- Keeps contaminated dust and rain off the front of an ionisation chamber that lies level on a survey rover.
- The chamber is a smooth aluminium cylinder, 96 mm in diameter, with a flat front that has a 1 mm chamfer.
- Datum: chamber axis and front face. A clamp grips the chamber from 79 mm behind that face. A box wall stands 57 mm to one side of the axis, and the deck is 65 mm below it.
- Pulled off and pushed on by a gloved hand without tools, yet it must stay on over bumps.
- It may take at most a tenth of a caesium-137 reading.
- Wiped or rinsed after each survey, and replaced when it will not come clean. 20 a year, plus spares.

Polyethylene wipes clean, is cheap to replace and hardly dims gamma rays. The closed end is 6 mm thick, and 0.6 cm x 0.95 g/cm³ x 0.088 cm²/g is about 5 %, half of what is allowed. A bar turns into this cup in two chuckings, so no mould is needed.

Outside it is 104 mm in diameter, which leaves 5 mm to the box wall. It covers 66 mm of the chamber and stops 13 mm short of the clamp, where fingers can get behind it. The closed end is rounded to 12 mm. The wall is thinnest at that corner, about 1.8 mm.

The bore is 96.5 mm, so the cap slides freely. A groove near the mouth, 99.5 mm in diameter, holds a greased 2 mm O-ring, squeezed to 1.75 against the chamber. That seals the cap and grips it; the pull is to be tested. A 1 mm chamfer leads the mouth on.

A sealed cup would trap air and push itself off again, so a 2 mm vent is drilled near the closed end. Fitted facing down, it keeps rain out.

The part in build123d (millimetres):

```python
"""Detector cap. Z runs rearward along the chamber's axis from the outer face of the closed end; the chamber's front face lies at z = 6. Y points down as fitted."""

import math
from build123d import *

UP = (Align.CENTER, Align.CENTER, Align.MIN)
DOWN = (Align.CENTER, Align.CENTER, Align.MAX)


def polar(radius, angle, centre=(0, 0)):
    return (centre[0] + radius * math.cos(math.radians(angle)), centre[1] + radius * math.sin(math.radians(angle)))


LEAD_IN = 0.5
CAP_D, CAP_L, CAP_EDGE = 104, 72, 12
CAP_BORE, CAP_VENT_D, CAP_VENT_Z = 96.5, 2, 15  # the cap slides on; the vent lets the air out
CAP_GROOVE_D = 99.5
CAP_GROOVE_W = 2.5
CAP_GROOVE_Z = 62


def rims(part, *rings):
    """The circular edges about Z that have these (diameter, z)."""
    return [e for e in part.edges().filter_by(GeomType.CIRCLE) if any(abs(2 * e.radius - d) < 0.01 and (e.arc_center - Vector(0, 0, z)).length < 0.01 for d, z in rings)]


def radial(radius, angle, z):
    return Plane((*polar(radius, angle), z), z_dir=(*polar(1, angle), 0))


with BuildPart() as cap:
    Cylinder(CAP_D / 2, CAP_L, align=UP)
    fillet(cap.edges().group_by(Axis.Z)[0], CAP_EDGE)
    with Locations((0, 0, CAP_EDGE / 2)):
        Cylinder(CAP_BORE / 2, CAP_L, align=UP, mode=Mode.SUBTRACT)
    chamfer(rims(cap, (CAP_BORE, CAP_L)), 2 * LEAD_IN)
    with Locations((0, 0, CAP_GROOVE_Z)):
        Cylinder(CAP_GROOVE_D / 2, CAP_GROOVE_W, align=UP, mode=Mode.SUBTRACT)
    with Locations(radial(CAP_D / 2, 90, CAP_VENT_Z)):
        Cylinder(CAP_VENT_D / 2, CAP_D - CAP_BORE, align=DOWN, mode=Mode.SUBTRACT)

result = cap.part
```
